The body of a radio-steered rescue stretcher boat; 300 a year. x from the centre line, y forward from the jets' ends, z up from the keels, in mm.
1. Whole craft within 1,900 x 900 x 300. Float 100 kg, mostly under a person lying between y 307 and 1,308.
2. Jets: flat faces at y 250, axes x ±303, z 79; 96 opening, eight M6 threads on a 124 circle.
3. Deck panel 424 wide: M5 studs at (±195, 350), (±195, 655), (±195, 960), (±150, 1,245). Heater pods 9 x 40 x 4 at (±60, 800). Plug room 150 x 56 x 48 at y 1,245, under a 184 x 90 x 4 lid let in flush with the deck.
4. Handles: 37 tube ends, 156 apart, centred at x ±307, y 447, 891, 1,335; 1,000 N each.
5. Hatch 288 x 156 at y 1,484, on a foredeck falling 13°; six panel fittings, M12 to M22.
6. 1,960 N on the deck; sun, salt, shingle; drainable.
7. Rigid closed-cell foam, 32 kg/m³, is poured in and fills the hull from the stern to y 1,330. It carries the deck on the bottom and keeps the boat afloat when holed. In each arm it leaves a tunnel for the battery behind the 96 opening, a 28 mm way for cables above it and a 20 mm way for water below it, down to the drain's mouth. From the bow it leaves a 76 x 64 way to the heater's socket under the plug room.

A closed float with many recesses, at 300 a year, suits rotational moulding: one tool, no seam. HDPE bears shingle and takes welded handles. The wall is nominally 4 mm.

In plan it is a U, 810 mm wide. The arms are 176 wide and 180 high, and neck down to the round jet faces over 240 mm. Beside the person they hold only about 48 litres, so the deck between them, at z 155, is a float of full depth. With 70 kg on its middle, the water still wets its aft quarter; with the load 90 mm further forward it stays dry.

Eight hollow posts tie deck to bottom and take the studs. Their 12 mm bores leave 3.5 mm a side for the hull to grow in the sun. Three troughs, 16 mm deep, stiffen the underside. The heater's pods hang in narrow dimples, and the plug's pocket drains through a post of its own.

The hatch lies in a 14 mm recess with a 21 mm ledge for its seal. Closed, flared feet meet the handles. Each arm has a drain hole aft, recessed so that the plug stays above the keel. The recess lifts the hole's inner mouth about 9 mm over the floor round it, and the foam fills that depth. Ahead of the foam the bow's floor lies some 10 mm lower than the way for water, so the last water there must be sponged out by the hatch.

CAD program (build123d, mm):

```python
"""Hull."""

import functools
import math
from build123d import *

LENGTH, BEAM, HEIGHT = 1690, 810, 270
SIDES = (-1, 1)  # port, starboard
UP = (Align.CENTER, Align.CENTER, Align.MIN)
DOWN = (Align.CENTER, Align.CENTER, Align.MAX)
WALL, EDGE_R, WELL_BLEND = 4, 6, 8
MID = 79  # height of the jets' axes, the widest line and the mould's parting
JET_X = 303
NECK_Y, NECK_ROUND = 250, 5  # each arm ends in a flat wall, which its jet is bolted to
TUNNEL_D, TUNNEL_LEAD = 96, 0.6  # opening in that wall, for battery and switchgear, and its lead-in
BOW_Y = 1200  # the bow is swept about an upright axis here
WELL_HALF, WELL_AHEAD, WELL_FULLNESS = 229, 114, 2.5  # the well's rounded front
NECK = (227, 379, 302, 304, 155, 155, 302, 304, 3, 0.55, 0.55)
ARM = (WELL_HALF, BEAM / 2, 290, 328, 180, 180, 300, 326, 0, 0.7, 0.55)
COWL = (WELL_HALF, BEAM / 2, 277, 330, 186, 186, 300, 326, 0, 0.7, 0.58)
NECK_RUN = [(250, 0, 0), (280, 0.07, 0.29), (310, 0.22, 0.54), (340, 0.42, 0.73), (370, 0.63, 0.86), (400, 0.8, 0.94), (430, 0.92, 0.98), (460, 0.985, 0.997), (490, 1, 1)]
COWL_RUN = [(1150, 0), (1160, 0.1), (1170, 0.35), (1180, 0.65), (1190, 0.9), (BOW_Y, 1)]
LIP_W, NOSE_W, SPOON_W, BOW_KEEL, COWL_RISE = 84, 15, 190, 3, 2  # on the centre line: the rounds of lip and nose, the spoon bow, its keel, the crown's rise
BOW_STEPS, NOSE_LOST = 24, 1  # the middle flute takes the very tip off
FORE_Y, FORE_Z, FORE_SLOPE = 1484, 155, 13  # middle of the hatch, and the foredeck's fall
FORE = Plane((0, FORE_Y, FORE_Z), (1, 0, 0), (0, math.sin(math.radians(FORE_SLOPE)), math.cos(math.radians(FORE_SLOPE))))
FLUTE_ANGLES, FLUTE_R, FLUTE_DEPTH, FLUTE_LEANS = (65, 90, 115), 70, 7, (-33, 22)  # three flutes wrap round the nose
DECK_AFT = 299
DECK_Z = 155  # with 70 kg on the deck's middle, the water still wets its aft quarter
DECK_UNDER, DECK_RAMP, TRANSOM_FOOT, TRANSOM_LEAN = 4, 405, 30, 2  # the deck is full depth to the transom, to carry a load on its middle
DECK_HALF, DECK_AHEAD = 305, 215  # it runs on into the arms and the bow
POSTS = [(s * x, y) for x, y in ((195, 350), (195, 655), (195, 960), (150, 1245)) for s in SIDES]  # hollow posts tie deck to bottom, and take the panel's studs
POST_FOOT_D, POST_TOP_D, POST_BORE, POST_NECK, POST_FLARE = 42, 32, 12, 18, 8
TROUGH_XS, TROUGH_R, TROUGH_DEPTH, TROUGH_FROM, TROUGH_TO = (-115, 0, 115), 36, 16, 460, 1150  # stiffen the underside
POCKET_Y, POCKET_L, POCKET_W, POCKET_DEPTH = 1245, 150, 56, 52  # for the heater's plug and the slack of its lead
POCKET_SOCKET_X, POCKET_DRAIN_X = 52, -42
LID_T = 4
LID_LAP = 17
REBATE_PLAY = 2
REBATE_LEAN = 55
SENSORS = [(s * 60, 800) for s in SIDES]  # each heater zone's thermistor and cut-out lie under the casualty's trunk
POD_L = 40
DIMPLE_R = 8.5
DIMPLE_DEPTH = 6.5
HANDLE_X, HANDLE_FIRST, HANDLE_PITCH = 307, 447, 444
HANDLE_SPAN = 156
HANDLE_SEATS = [(HANDLE_FIRST + k * HANDLE_PITCH, z) for k, z in enumerate((190, 190, 195))]
FOOT_D, FOOT_FLARE, FOOT_FLARE_BOW = 39, 32, (34, 11)
HATCH_W, HATCH_END_W, HATCH_L, HATCH_CORNER = 288, 252, 156, 10
GASKET_SQUEEZED = 1.9
HATCH_SINK, RECESS_SLOPE = 14, 0.28  # the cover lies in a recess
HATCH_LEDGE = 21
HATCH_SCREWS = [(sx * x, sy * y) for x, y in ((72, 69), (120, 66)) for sx in SIDES for sy in SIDES] + [(-135, 0), (135, 0)]
BOX_SCREWS = [(0, s * HATCH_SCREWS[0][1]) for s in SIDES]  # under the cover, they hold the hull's ledge to the control box where the cover's screws stand far apart
KEY_AT = (36, -68)
KEY_D = 4
BEACON_AT = (-66, 138.5)
SWITCH_AT, VENT_AT, LAMP_AT, SOCKET_AT, SIREN_AT = (95, 131), (-186, 77), (-247, 23), (165, 95), (217, 59)
PANEL_THREADS = [(BEACON_AT, 22), (SWITCH_AT, 22), (VENT_AT, 12), (LAMP_AT, 16), (SOCKET_AT, 16), (SIREN_AT, 16)]
PANEL_PLAY = 0.3
SWITCH_PEG_AT, SWITCH_PEG_D = (0, -17), 3  # keeps the switch from turning in its hole
FILL_Y, FILL_T = 820, 0.5  # the foam's resin is injected here, half way round the outer shoulder of each arm; a sealed rivet nut closes the hole
INSERT_M4, INSERT_M6 = (4, 6, 9, 0.8, 16), (6, 9, 13, GASKET_SQUEEZED, 22)  # sealed rivet nuts: thread, hole, head across, head high with its seal, length
INSERT_HOLE, INSERT_HEAD, INSERT_HEAD_T = INSERT_M4[1:4]
BOLT_R, BOLT_ANGLES = 62, (15, 75, 105, 165, 195, 255, 285, 350)  # hold each end plate; the last stands off the pattern, so that it fits one way only
DRAIN_Y, DRAIN_Z, DRAIN_HOLE, DRAIN_RECESS = 290, 12, 16, 30  # aft in each arm, at the foot of the way for water in its foam; also for the leak test
PORTS = {"port": (16, 14, 0, (-82, -36)), "lamp": (8, 5, 135, (-82, -6)), "beacon": (8, 3, 90, (-82, 16)), "siren": (8, 4, 45, (-82, 38)),
         "starboard": (16, 19, 90, (82, -36)), "heater": (16, 7, 210, (82, -8)), "charge": (12, 4, 45, (82, 17)), "switch": (12, 4, 135, (82, 40))}
SEAT = FORE.offset(-HATCH_SINK)
JET_FRAMES = [Plane((s * JET_X, 0, MID), (1, 0, 0), (0, 1, 0)) for s in SIDES]  # z forward, y down


def mix(a, b, share):
    return tuple(p + (q - p) * share for p, q in zip(a, b))


def shoulder(side, corner, flat, fullness):
    """One rounded corner of a section, from the widest line to the crown or keel."""
    return Edge.make_bezier(side, mix(side, corner, fullness), mix(flat, corner, fullness), flat)


def hull_section(row, wall, askew=0.0):
    """askew: what the inner wall's setback gains or loses, as a share, to stay even where the section crosses it at a slant or it lies back."""
    inner, outer, c0, c1, z0, z1, k0, k1, keel, full0, full1 = row
    fall = (z1 - z0) / (c1 - c0)
    crown = lambda r: (r, z0 + fall * (r - c0) - wall * math.hypot(1, fall))
    inner, outer, keel = inner + wall * (1 + askew), outer - wall, keel + wall
    return Wire([
        shoulder((inner, MID), crown(inner), crown(c0), full0), Edge.make_line(crown(c0), crown(c1)), shoulder((outer, MID), crown(outer), crown(c1), full1),
        shoulder((outer, MID), (outer, keel), (k1, keel), 0.55), Edge.make_line((k1, keel), (k0, keel)), shoulder((inner, MID), (inner, keel), (k0, keel), 0.55)])


def nose_radius(angle):
    return 1 / math.hypot(math.cos(math.radians(angle)) / (BEAM / 2), math.sin(math.radians(angle)) / (LENGTH + NOSE_LOST - BOW_Y))


def bow_row(angle):
    """The section of the bow at an angle from the starboard beam."""
    c, s = abs(math.cos(math.radians(angle))), math.sin(math.radians(angle))
    inner, outer = ((c / WELL_HALF) ** WELL_FULLNESS + (s / WELL_AHEAD) ** WELL_FULLNESS) ** (-1 / WELL_FULLNESS), nose_radius(angle)
    c0 = inner + COWL[2] - COWL[0] + (LIP_W - COWL[2] + COWL[0]) * s**2
    c1 = outer - NOSE_W - (COWL[1] - COWL[3] - NOSE_W) * (1 - s**3) ** 1.3
    k1 = outer - (COWL[1] - COWL[7]) * c**2 - SPOON_W * s**2
    plane = lambda r: FORE_Z + 2.5 - (BOW_Y + r * s - FORE_Y) * math.tan(math.radians(FORE_SLOPE))  # a little over the foredeck, which is cut flat
    level = COWL[4] + COWL_RISE * s**2
    height = lambda r: (level**-90 + plane(r) ** -90) ** (-1 / 90)
    return (inner, outer, c0, c1, height(c0), height(c1), inner + COWL[6] - COWL[0], k1, BOW_KEEL * s**4, COWL[9], COWL[10])


def neck_row(wide, high):
    """A section of the neck: its sides and keel grow by one share, its crown and inner shoulder by the other."""
    plan, crown = mix(NECK, ARM, wide), mix(NECK, ARM, high)
    return (*plan[:2], *crown[2:6], *plan[6:9], *crown[9:])


def across(y):
    return Plane((0, y, 0), (1, 0, 0), (0, -1, 0))


def radial(angle):
    c, s = math.cos(math.radians(angle)), math.sin(math.radians(angle))
    return Plane((0, BOW_Y, 0), (c, s, 0), (s, -c, 0))


def hatch_outline(inset=0.0):
    """Straight fore and aft, bowed at each side."""
    with BuildSketch() as outline:
        with BuildLine():
            side = ThreePointArc((HATCH_END_W / 2, -HATCH_L / 2), (HATCH_W / 2, 0), (HATCH_END_W / 2, HATCH_L / 2))
            Line(side @ 1, (-HATCH_END_W / 2, HATCH_L / 2))
            mirror(side, Plane.YZ)
            Line((-HATCH_END_W / 2, -HATCH_L / 2), side @ 0)
        make_face()
        if inset:
            offset(amount=-inset, kind=Kind.INTERSECTION)
        fillet(outline.vertices(), max(HATCH_CORNER - inset, 8))
    return outline.sketch


def fill_frame(side):
    """On the outer shoulder of an arm, z out of the hull."""
    curve = shoulder((ARM[1], MID), (ARM[1], ARM[5]), (ARM[3], ARM[5]), ARM[10])
    at, way = curve @ FILL_T, curve % FILL_T
    return Plane((side * at.X, FILL_Y, at.Y), (0, 1, 0), (side * way.Y, 0, -way.X))


def handle_foot(inboard, outboard, deep, wall):
    """A flared foot that a handle is welded to; its x points outboard."""
    reach = lambda flare, down: FOOT_D / 2 + down * math.tan(math.radians(flare)) - wall / math.cos(math.radians(flare))
    with BuildPart() as foot:
        for down in (wall, wall + deep):
            with BuildSketch(Plane.XY.offset(-down)):
                with Locations(((reach(outboard, down) - reach(inboard, down)) / 2, 0)):
                    Circle((reach(outboard, down) + reach(inboard, down)) / 2)
        loft(ruled=True)
        if wall:
            fillet(foot.edges().group_by(Axis.Z)[-1], 2.5)
    return foot.part


def post_core(top, wall):
    """The hollow of a post, from under the bottom up through a skin at the height top."""
    ledge, slope = top - POST_NECK, (POST_FOOT_D - POST_TOP_D) / 2 / (DECK_Z - POST_NECK)
    bore, head, foot = POST_BORE / 2 + wall, POST_TOP_D / 2 + wall, POST_TOP_D / 2 + slope * ledge + wall
    with BuildPart() as core:
        with BuildSketch(Plane.XZ) as half:
            corners = [(head, ledge + wall), (bore, ledge + wall), (bore + 0.5, top - wall)]
            Polygon((0, 0), (foot, 0), *corners, (bore + 5, top - wall), (bore + 5, top + 1), (0, top + 1), align=None)
            for corner, r in zip(corners, (3 + wall, 2.5 * bool(wall), 2.5)):
                if r:
                    fillet(half.vertices().sort_by_distance((*corner, 0))[0], r)
        revolve(axis=Axis.Z)
    return core.part


def capsule(long, r):
    """A round bar along y with ball ends, their centres so far apart."""
    with BuildPart() as bar:
        with BuildSketch():
            SlotCenterToCenter(long, 2 * r, rotation=90)
            split(bisect_by=Plane.YZ)
        revolve(axis=Axis.Y)
    return bar.part


@functools.cache
def hull_body(wall):
    """The hull as it leaves the mould, or with a wall the room inside it."""
    with BuildPart() as arm:
        loft([Face(across(y) * hull_section(neck_row(wide, high), wall)) for y, wide, high in NECK_RUN])
        extrude(Face(across(NECK_RUN[-1][0]) * hull_section(ARM, wall)), COWL_RUN[0][0] - NECK_RUN[-1][0], dir=(0, 1, 0))
        loft([Face(across(y) * hull_section(mix(ARM, COWL, share), wall)) for y, share in COWL_RUN])
        if wall:
            split(bisect_by=across(NECK_Y + wall), keep=Keep.BOTTOM)
        fillet(arm.faces().sort_by(Axis.Y)[0].edges(), NECK_ROUND - wall / 2)
        with BuildPart(mode=Mode.SUBTRACT) as dimple:  # the drain's plug stays above the keel
            with Locations((JET_X, DRAIN_Y, DRAIN_Z + wall)):
                Cone(DRAIN_RECESS / 2 + 0.7 * wall + 8, DRAIN_RECESS / 2 + 0.7 * wall, 20, align=DOWN)
            fillet(dimple.faces().sort_by(Axis.Z)[-1].edges(), 2 + wall)
    with BuildPart() as bow:
        askew = lambda a: 0.16 * math.sin(math.radians(2 * a)) ** 2 - 0.3 * math.sin(math.radians(a)) ** 2
        loft([Face(radial(a) * hull_section(bow_row(a) if 0 < a < 180 else COWL, wall, askew(a))) for a in (180 * k / BOW_STEPS for k in range(BOW_STEPS + 1))])
        with Locations(FORE.offset(-wall)):
            Box(BEAM, BEAM, 60, align=UP, mode=Mode.SUBTRACT)
        with BuildPart(mode=Mode.SUBTRACT) as recess:  # for the hatch
            for up in (0, HATCH_SINK + 1):
                with BuildSketch(SEAT.offset(up - wall)):
                    add(hatch_outline(-0.5 - wall * math.hypot(1, RECESS_SLOPE) - RECESS_SLOPE * (up - wall)))
            loft(ruled=True)
            if wall:
                fillet(recess.faces().sort_by(Axis(FORE.origin, FORE.z_dir))[0].edges(), wall)
        foredeck = bow.faces().filter_by(GeomType.PLANE).filter_by(FORE).sort_by(SortBy.AREA)[-1]
        fillet(foredeck.inner_wires()[0].edges(), EDGE_R - wall)
        for angle in FLUTE_ANGLES:
            for lean in FLUTE_LEANS:
                with Locations(Pos(0, BOW_Y, MID) * Rot(0, 0, angle) * Pos(nose_radius(angle) - FLUTE_DEPTH, 0, 0) * Rot(0, lean, 0) * Pos(FLUTE_R, 0, 0)):
                    Cylinder(FLUTE_R + wall, 220, mode=Mode.SUBTRACT)
    with BuildPart() as deck:
        with BuildSketch(Plane.YZ) as side:  # level on top, with a transom at the open stern
            corners = [(DECK_AFT + TRANSOM_LEAN, DECK_Z), (DECK_AFT, MID), (DECK_AFT + TRANSOM_LEAN, TRANSOM_FOOT), (DECK_RAMP, DECK_UNDER)]
            Polygon(*corners, (LENGTH, DECK_UNDER), (LENGTH, DECK_Z), align=None)
            if wall:
                offset(amount=-wall, kind=Kind.INTERSECTION)
            for k, r in ((0, EDGE_R), (2, 2 * EDGE_R), (3, 150)):
                fillet(side.vertices().sort_by_distance((*corners[k], 0))[0], r - wall)
        extrude(amount=BEAM / 2, both=True)
        with BuildSketch():
            with Locations((0, BOW_Y)):
                Ellipse(DECK_HALF, DECK_AHEAD)
                Rectangle(2 * DECK_HALF - 2, BOW_Y, align=(Align.CENTER, Align.MAX))
        extrude(amount=HEIGHT, mode=Mode.INTERSECT)
        with BuildPart(mode=Mode.SUBTRACT) as pocket:
            with BuildSketch(Plane.XY.offset(DECK_Z - POCKET_DEPTH - wall)):
                with Locations((0, POCKET_Y)):
                    SlotOverall(POCKET_L + 1.9 * wall, POCKET_W + 1.9 * wall)
            extrude(amount=POCKET_DEPTH + 10, taper=-3)
            fillet(pocket.faces().sort_by(Axis.Z)[0].edges(), 5 + wall)
        with BuildPart(mode=Mode.SUBTRACT) as rebate:  # for the pocket's lid
            with BuildSketch(Plane.XY.offset(DECK_Z - LID_T - wall)):
                with Locations((0, POCKET_Y)):
                    lap = LID_LAP + REBATE_PLAY + wall * math.tan(math.radians(45 - REBATE_LEAN / 2))
                    SlotOverall(POCKET_L + 2 * lap, POCKET_W + 2 * lap)
            extrude(amount=LID_T + 2, taper=-REBATE_LEAN)
            fillet(rebate.faces().sort_by(Axis.Z)[0].edges(), 3 + wall)
        fillet([edge for face in deck.faces().filter_by(Plane.XY).sort_by(Axis.Z)[-2:] for edge in face.inner_wires()[0].edges()], EDGE_R - wall)
        with Locations(*POSTS):
            add(post_core(DECK_Z, wall), mode=Mode.SUBTRACT)
        with Locations((POCKET_DRAIN_X, POCKET_Y)):
            add(post_core(DECK_Z - POCKET_DEPTH, wall), mode=Mode.SUBTRACT)
        fillet([edge for face in deck.faces().filter_by(GeomType.PLANE) if face.normal_at().Z < -0.9 and face.center().Z < TRANSOM_FOOT for rim in face.inner_wires() for edge in rim.edges()], POST_FLARE - wall)
        with Locations(*((x, (TROUGH_FROM + TROUGH_TO) / 2, DECK_UNDER + TROUGH_DEPTH - TROUGH_R) for x in TROUGH_XS)):
            add(capsule(TROUGH_TO - TROUGH_FROM, TROUGH_R + wall), mode=Mode.SUBTRACT)
        with Locations(*((x, y, DECK_Z - DIMPLE_DEPTH + DIMPLE_R) for x, y in SENSORS)):
            add(capsule(POD_L, DIMPLE_R + wall), mode=Mode.SUBTRACT)
    with BuildPart() as body:
        add([arm.part, mirror(arm.part, Plane.YZ, mode=Mode.PRIVATE), bow.part])
        add(deck.part)
        well = body.faces().filter_by(Plane.XY).filter_by_position(Axis.Z, DECK_Z - wall - 0.1, DECK_Z - wall + 0.1).sort_by(SortBy.AREA)[-1]
        fillet([edge for edge in well.outer_wire().edges() if edge.bounding_box().size.Y > 1], WELL_BLEND + wall)
        with Locations(*((s * HANDLE_X, y + end * HANDLE_SPAN / 2, z) for s in SIDES for y, z in HANDLE_SEATS for end in SIDES if y < BOW_Y or end < 0)):
            add(handle_foot(FOOT_FLARE, FOOT_FLARE, 34, wall))
        fillet([edge for cone in body.faces(Select.LAST).filter_by(GeomType.CONE) for edge in cone.edges() if edge.geom_type not in (GeomType.CIRCLE, GeomType.LINE)], EDGE_R + wall)
        with Locations(*(Pos(s * HANDLE_X, HANDLE_SEATS[-1][0] + HANDLE_SPAN / 2, HANDLE_SEATS[-1][1]) * Rot(0, 0, 90 - s * 54) for s in SIDES)):
            add(handle_foot(*FOOT_FLARE_BOW, 60, wall))
    return body.part


def ring_of(angles, r, z=0.0):
    return [Pos(r * math.cos(math.radians(a)), r * math.sin(math.radians(a)), z) for a in angles]


def insert_places():
    """Every sealed rivet nut M4 in the hull, z out of the skin."""
    return [*(SEAT.location * Pos(at) for at in HATCH_SCREWS + BOX_SCREWS), *(fill_frame(s).location for s in SIDES)]


def in_jets(*places):
    """The same places in the port jet, then in the starboard one."""
    return [jet.location * at for jet in JET_FRAMES for at in places]


def at_z(z):
    return Pos(0, 0, z)


FLIP = Rot(180, 0, 0)
ARM_NUTS = in_jets(*(at * FLIP for at in ring_of(BOLT_ANGLES, BOLT_R, NECK_Y)))
DRAINS = [Pos(s * JET_X, DRAIN_Y, DRAIN_Z) * FLIP for s in SIDES]
POCKET_FLOOR = DECK_Z - POCKET_DEPTH
HEATER_PORT = Pos(POCKET_SOCKET_X, POCKET_Y, POCKET_FLOOR - WALL)  # on the skin's inside


def hull_holes():
    """Place and diameter of each drilled hole."""
    return [*((at, INSERT_HOLE) for at in insert_places()), *((at, INSERT_M6[1]) for at in ARM_NUTS), *((at, DRAIN_HOLE) for at in DRAINS), (HEATER_PORT * at_z(WALL), PORTS["heater"][0] + PANEL_PLAY),
            *((FORE.location * Pos(at), d + PANEL_PLAY) for at, d in PANEL_THREADS), (FORE.location * Pos(SWITCH_AT) * Pos(SWITCH_PEG_AT), SWITCH_PEG_D + PANEL_PLAY),
            (SEAT.location * Pos(KEY_AT), KEY_D + 1), *((at, TUNNEL_D) for at in in_jets(at_z(NECK_Y) * FLIP))]


with BuildPart() as hull:
    add(hull_body(0))
    add(hull_body(WALL), mode=Mode.SUBTRACT)
    with BuildSketch(SEAT.offset(1)):
        add(hatch_outline(HATCH_LEDGE))
    extrude(amount=-WALL - 3, mode=Mode.SUBTRACT)
    holes = hull_holes()
    for d in sorted({d for _, d in holes}):
        with Locations(*(at * Pos(0, 0, 2) for at, size in holes if size == d)):
            Cylinder(d / 2, WALL + 4, align=DOWN, mode=Mode.SUBTRACT)
    with Locations(*in_jets(at_z(NECK_Y - 1))):  # lead-in for the end plate's pilot
        Cone(TUNNEL_D / 2 + TUNNEL_LEAD + 1, TUNNEL_D / 2 + TUNNEL_LEAD - 1, 2, align=UP, mode=Mode.SUBTRACT)

result = hull.part
```
